One side of a moving work table runs on a support rail, and something must fill the height between its guide blocks and the table. Datum: the rail's centreline, the middle between the two blocks, and the blocks' top faces.

The blocks are 34 wide and 61 long, centred 58 mm to either side of the middle. Each has four M4 threads on a 26 x 26 square, only 5 mm deep. The table's flat underside lies 31 mm above them. Its two M6 screws come from above on the centreline, 22 mm to either side of the middle, and reach 10.5 mm below that underside. The load is up to 420 N downward, moving at 500 mm/s. The table's other side sits on a carriage of set height, so an error in height would twist it. One per machine, 60 a year.

Height is the only dimension that can do harm, so this is a plain block of 6061 milled on both faces to 31 mm. At 40 x 180 mm it covers both guide blocks, with 3 mm over at each side and 1.5 mm at each end. The load of 420 N is nothing for that section.

The eight M4 screws go in from above, before the table. Their heads sit in 8 mm counterbores with the seat 20.5 mm above the guide blocks. A standard 25 mm screw then enters the block by 4.5 mm of its 5 mm thread. It holds without bottoming, and the head stays well below the table.

The table's screws get M6 threads 13 mm deep between the two groups, for 10.5 mm of screw. Drilling stops far above the underside, so the seat on the guide blocks stays whole.

The model, in OpenSCAD:

```openscad
// Spacer.

$fn = 96;
eps = 0.01;

function grid(us, vs) = [for (u = us, v = vs) [u, v]];
function pair(half, middle = 0) = [middle - half, middle + half];

M4_CLEAR = 4.5;
M4_SINK = 8;
M6_PITCH = 1;
GUIDE_H = 28;
GUIDE_HOLES = grid(pair(13), pair(13));
CARRIAGE_H = 79;
RISER = [40, 600, 20];
SPACER = [40, 180, CARRIAGE_H - RISER[2] - GUIDE_H];
SPACER_GUIDES = pair(58);
SPACER_SCREWS = grid([0], pair(22));
SPACER_SEAT = 20.5;

module holes(spots, d, bottom, top) {
    for (spot = spots)
        translate([spot[0], spot[1], bottom])
            cylinder(d = d, h = top - bottom);
}

// Blind threads, with the tap drill three pitches deeper.
module tapped(spots, d, pitch, face, depth) {
    holes(spots, d, face - depth, face + eps);
    holes(spots, d - pitch, face - depth - 3 * pitch, face + eps);
}

module counterbored(spots, sink, clear, face, seat, far) {
    holes(spots, sink, seat, face + eps);
    holes(spots, clear, far - eps, face + eps);
}

SPACER_GUIDE_SCREWS = [for (y = SPACER_GUIDES, hole = GUIDE_HOLES) [hole[0], y + hole[1]]];

module spacer() {
    difference() {
        translate([-SPACER[0] / 2, -SPACER[1] / 2, 0])
            cube(SPACER);
        counterbored(SPACER_GUIDE_SCREWS, M4_SINK, M4_CLEAR, SPACER[2], SPACER_SEAT, 0);
        tapped(SPACER_SCREWS, 6, M6_PITCH, SPACER[2], 13);
    }
}

spacer();
```
